- Job: behind the top edge of a meter box's removable front cover, stop wind-blown rain from reaching the live parts further back. No gasket is wanted.
- Depths are measured back from the cover's front face, heights from the box's lower end.
- The part hangs from the flat underside of the roof, at height 506.5.
- The cover's top edge is at height 502 and its inner face 1.5 deep. The cover must slip up in front of the part without rubbing.
- The box's sides stand 295 mm apart inside.
- Below height 480, the space behind the cover belongs to the meter's rim.
- It carries no load except its own weight. Outdoors, in rain.
- Quantity: 4,000 a year.

An angle with one bend does this job: one leg lies under the roof, the other hangs behind the cover. It is turret punched from 1.5 mm galvanised steel, bent on a brake, welded in place and powder coated with the box.

The hanging leg's front face lies 2 mm deep, so 0.5 mm stays free behind the cover. The leg is 20 mm high and ends at 486.5. It laps the cover's edge by 15.5 mm and stays 6.5 mm above the meter rim's space. Water that gets over the edge has to leave through that narrow gap, and runs down the inside of the cover instead of flying back to the live parts.

The upper leg reaches 16 mm back, which gives a flat face for spot welds. At 293.5 mm long, the baffle leaves 0.75 mm to each side of the box and goes in with the roof.

The part in CadQuery (millimetres):

```python
"""Rain baffle. With a lip that hangs from the roof's front edge, before the cover, it forms a channel, shut above, for the cover's top edge.

Drawn upside down: z counts down from the roof's underside (height 506.5), x counts back from the hanging leg's front face (2 deep).
"""

import cadquery as cq

T, R = 1.5, 1.5  # 16 gauge sheet, inner bend radius
FLANGE = 16
MOUTH = 298
BAFFLE_H = 20  # hangs from the roof and laps the cover by 15.5
width = MOUTH - 3 * T

sheet = (
    cq.Workplane("XZ")
    .moveTo(FLANGE, 0)
    .lineTo(R + T, 0)
    .tangentArcPoint((0, R + T), relative=False)
    .lineTo(0, BAFFLE_H)
    .lineTo(T, BAFFLE_H)
    .lineTo(T, R + T)
    .tangentArcPoint((R + T, T), relative=False)
    .lineTo(FLANGE, T)
    .close()
    .extrude(width / 2, both=True)
)

result = sheet
```
